This part joins a chamber's lid to its hinge shaft, one near each end of the lid; four a year. Take the shaft's centre as datum, y to the rear and z up, with the lid shut.

The lid's rear wall is 3 mm sheet, with its outer face at y = −60. It runs from a rounded top edge at z = 0 down to z = −170, and has an 8 mm rib inside, in line with your part. The shaft is 40 mm. It is gripped by a separate hub with a 104 mm flange, held by four M8 screws through 11 mm holes on an 84 mm circle. That hub must be free to find its place on the shaft before it is tightened. The lid turns 90°. The worst force between shaft and lid is 5,230 N at each of the two parts, upright, as the lid starts to open. There is hot, wet air.

An 8 mm plate of 304 continues the rib through the lid's thin wall, so the force passes from plate to plate and doesn't bend the sheet. Laser cutting gives the outline and all holes in one setting.

The plate meets the wall from z = −150 to −10, which keeps the weld off the rounded top edge. Over that 140 mm, 5,230 N at 60 mm bends the joint to 5,230 × 60/(8 × 140²/6) = 12 MPa.

Round the shaft it is 104 mm wide, as wide as the hub's flange, with its corners cut off. The shaft passes through a 46 mm hole with 3 mm to spare all round. Weld distortion therefore can't bind it, and the hub alone sets the position. Four M8 threads in the plate take the hub's screws, so no nuts are needed behind.

CAD program (build123d, mm):

```python
"""Lid arm, drawn flat. The origin is the shaft's centre; x points to the rear (the brief's y), y up (the brief's z), and z through the plate."""

import math
from build123d import *

Z = (0, 0, 1)


def polar(radius, angle, about=(0, 0)):
    return (about[0] + radius * math.cos(math.radians(angle)), about[1] + radius * math.sin(math.radians(angle)))


def bolt_circle(pcd, d, about=(0, 0), count=4, start=45):
    return [(*polar(pcd / 2, start + 360 * k / count, about), d) for k in range(count)]


def rect(w, h, x=0, y=0):
    return [(x - w / 2, y - h / 2), (x + w / 2, y - h / 2), (x + w / 2, y + h / 2), (x - w / 2, y + h / 2)]


LUG_T = 8
CHAMBER_Y = 580
HINGE_Y = 1060
LID_WIDTH = 840
LID_REAR = CHAMBER_Y + LID_WIDTH / 2
SHAFT_PASSAGE = 46
HUB_HOLES = bolt_circle(84, 11)


def plate(outline, t, holes=(), windows=(), corner=0):
    """Flat sheet on z = 0. The outline is a polygon or a diameter; holes are (x, y, d), windows (x, y, w, h)."""
    with BuildPart() as part:
        with BuildSketch() as sketch:
            if isinstance(outline, list):
                Polygon(*outline, align=None)
                if corner:
                    fillet(sketch.vertices(), corner)
            else:
                Circle(outline / 2)
        cut_outs = [Wire.make_circle(d / 2, Plane((x, y, 0))) for x, y, d in holes]
        cut_outs += [Wire.make_polygon(rect(w, h, x, y)) for x, y, w, h in windows]
        extrude(Face(sketch.face().outer_wire(), cut_outs), amount=t, dir=Z, clean=False)
    return part.part


tip = [(52, -35), (52, 35), (35, 52), (-35, 52), (-52, 35)]
holes = [(x, y, 8) for x, y, _ in HUB_HOLES]

wall = LID_REAR - HINGE_Y

result = plate([(wall, -150), (wall + 25, -150), *tip, (wall, -10)], LUG_T, [(0, 0, SHAFT_PASSAGE), *holes])
```
